The hand of a show robot hangs on its wrist drive by this piece. From the wrist axis, with x toward the fingers, the drive offers a flat 16 mm flange with a 5 mm pilot 2 mm high, M2 threads at (±3.9, ±3.9) and a 1.5 mm pin at x = −5.5 that stands 2.5 mm proud. The palm's plastic seat lies in the same plane, with 2.3 mm pilot holes at x = 26 and 39; on the way there its wall, from x = 18 to 22, leaves an opening of 12.4 × 3.5 mm, and the room ends at x = 43.5. The drive turns with up to 1 N m, and hand and load together weigh 5.5 N at x = 75, in any direction. Left and right hands need 120 a year.

Flange and seat share a plane, so a flat plate will do. I cut it by laser from 3 mm aluminium 6061-T6, then drill and ream it in a jig.

A 20 mm disc covers the flange and narrows to a tongue 12 mm wide, which passes the palm's wall with 0.2 mm on each side and ends at x = 43.

The worst bending is across the plate, when the hand's weight acts on its flat side. Across the first screw hole, 5.5 N × 49 mm on a section of 13 mm³ makes 21 MPa. The drive's 1 N m acts edgewise and gives about 14 MPa. Both are far below yield.

The pilot centres the plate and the pin sets its angle. All holes lie symmetrically about the tongue's centreline, so one plate serves either hand.

CAD program (build123d, mm):

```python
"""Wrist plate. Carries the palm on the wrist module's output; left and right are alike.
The wrist turns about y, x runs toward the fingers, and flange and seat lie at y = -16.5."""

import math
from build123d import *

CUT = Mode.SUBTRACT
UP = (0, 0, 1)
DOWN = (0, 0, -1)
FRONT = (0, -1, 0)
OUT = (1, 0, 0)
LEAD_IN = 0.4  # chamfer on bores and spigots
CLEAR = {2: 2.4, 2.2: 2.5, 2.5: 2.9, 2.9: 3.3, 3: 3.4, 4: 4.5, 5: 5.5, 8: 9}


def along(point, way):
    return Plane(point, z_dir=way).location


def spots(way, *points):
    """Places of screws or holes: the origin is where the head bears, z points out of the work."""
    return [along(p, way) for p in points]


def circle_of(diameter, count=4, start=45):
    return [(diameter / 2 * math.cos(a), diameter / 2 * math.sin(a)) for a in (math.radians(start + 360 * k / count) for k in range(count))]


MODULES = {
    "waist": dict(d=92, length=65, out=82, rise=4, pilot=50, circle=70, count=6, thread=5, dowel=6, front=0, rear=76, case_thread=5, case_dowel=6, watts=60, rated=14, peak=20, grams=1400),
    "shoulder": dict(d=58, length=54, out=44, rise=3, pilot=25, circle=36, count=6, thread=4, dowel=5, front=51, rear=44, case_thread=3, case_dowel=2.5, watts=40, rated=9.5, peak=15, grams=560),
    "arm": dict(d=46, length=54, out=26, rise=3, pilot=10, circle=18, count=4, thread=3, dowel=2.5, front=0, rear=36, case_thread=3, case_dowel=2.5, watts=20, rated=4.5, peak=6, grams=330),
    "small": dict(d=36, length=38, out=22, rise=3, pilot=8, circle=16, count=4, thread=3, dowel=2.5, front=30, rear=26, case_thread=3, case_dowel=2.5, watts=10, rated=2.2, peak=4, grams=140),
    "wrist": dict(d=24, length=29, out=16, rise=3, pilot=5, circle=11, count=4, thread=2, dowel=1.5, front=0, rear=16, case_thread=2, case_dowel=1.5, watts=5, rated=0.6, peak=1, grams=52),
}
SPIGOT = 2
QUARTER = Rot(0, 0, 90)  # turns an output's dowel into the middle plane of a piece that serves both arms
BLADE_Y = 15.5
WRIST_PLATE_T, WRIST_HUB_D, TONGUE_W, TONGUE_L = 3, 20, 12, 43


def moved(place, places):
    return [place * p for p in places]


def on(axis, u, v, w):
    return Vector({"x": (w, u, v), "y": (u, w, v), "z": (u, v, w)}[axis])


def outline(axis, at, corners):
    """A sketch square to an axis, from corners (u, v) or (u, v, radius)."""
    points, ends = [on(axis, c[0], c[1], at) for c in corners], []
    for k, corner in enumerate(corners):
        here = points[k]
        if len(corner) < 3:
            ends.append((here,))
            continue
        a, b = (points[k - 1] - here).normalized(), (points[(k + 1) % len(points)] - here).normalized()
        half = math.radians(a.get_angle(b)) / 2
        leg, rise = corner[2] / math.tan(half), corner[2] / math.sin(half) - corner[2]
        ends.append((here + a * leg, here + (a + b).normalized() * rise, here + b * leg))
    edges = []
    for end, after in zip(ends, ends[1:] + ends[:1]):
        if len(end) == 3:
            edges.append(Edge.make_three_point_arc(*end))
        if (after[0] - end[-1]).length > 1e-6:
            edges.append(Edge.make_line(end[-1], after[0]))
    return Face(Wire(edges))


def rod(d, start, end):
    along = Vector(end) - Vector(start)
    return Solid.make_cylinder(d / 2, along.length, Plane(start, z_dir=along))


def pad(axis, low, high, corners, mode=Mode.ADD):
    """Extrudes a sketch along an axis."""
    extrude(outline(axis, low, corners), amount=abs(high - low), dir=on(axis, 0, 0, math.copysign(1, high - low)), mode=mode)


def disc(axis, low, high, d, *centres, mode=Mode.ADD):
    """Round bosses or bores along an axis."""
    add([rod(d, on(axis, *c, low), on(axis, *c, high)) for c in centres or [(0, 0)]], mode=mode)


def turned(profile):
    """A solid of revolution about z from corners (r, z)."""
    return Solid.revolve(outline("y", 0, profile), 360, Axis.Z)


def holes(places, d, depth, above=0):
    add(moved_solid(places, rod(d, (0, 0, above), (0, 0, -depth))), mode=CUT)


def moved_solid(places, solid):
    return [solid.moved(p) for p in places]


def screw_holes(places, d, depth, above=0.5):
    holes(places, CLEAR[d], depth + 0.01, above)


def bore(place, d, depth, lead_in=LEAD_IN):
    """A fitting hole with a chamfered mouth."""
    add(turned([(0, 0), (d / 2 + lead_in, 0), (d / 2, -lead_in), (d / 2, -depth), (0, -depth)]).moved(place), mode=CUT)


def out_screws(kind, grip):
    m = MODULES[kind]
    return spots(UP, *((x, y, m["rise"] + grip) for x, y in circle_of(m["circle"], m["count"], 30 if m["count"] == 6 else 45)))


def output_dowel(kind):
    """A diamond pin clocks a link to the drive's zero; x runs along the line from the pilot."""
    m = MODULES[kind]
    return spots(UP, (m["circle"] / 2, 0, m["rise"]))


def dowel_holes(places, d, grip):
    """Reamed through the piece that goes on over the dowels."""
    holes(places, d, 0, grip)


def on_output(kind, place, grip, through=False):
    """The pilot, dowel and screw holes of a piece that sits on a module's output."""
    m = MODULES[kind]
    bore(place * along((0, 0, m["rise"]), DOWN), m["pilot"], grip if through else SPIGOT + 0.5)
    screw_holes(moved(place, out_screws(kind, grip)), m["thread"], grip)
    dowel_holes(moved(place, output_dowel(kind)), m["dowel"], grip)


SHOULDER, ARM, SMALL, WRIST = (MODULES[k] for k in ("shoulder", "arm", "small", "wrist"))
WRIST_MODULE_AT = Plane((0, BLADE_Y - WRIST["length"], 0), x_dir=OUT, z_dir=FRONT).location
CHEEK_Y = BLADE_Y - WRIST["length"] - WRIST["rise"]
PALM_SCREWS = spots(FRONT, *((x, CHEEK_Y - WRIST_PLATE_T, 0) for x in (26, 39)))

with BuildPart() as plate:
    edge = [(0, WRIST_HUB_D / 2), (16, TONGUE_W / 2, 6), (TONGUE_L, TONGUE_W / 2, 3)]
    disc("y", CHEEK_Y - WRIST_PLATE_T, CHEEK_Y, WRIST_HUB_D)
    pad("y", CHEEK_Y - WRIST_PLATE_T, CHEEK_Y, [*edge, *((x, -z, *r) for x, z, *r in edge[::-1])])
    on_output("wrist", Rot(0, -90, 0) * WRIST_MODULE_AT * QUARTER, WRIST_PLATE_T, through=True)
    screw_holes(PALM_SCREWS, 2.9, WRIST_PLATE_T)

result = plate.part
```
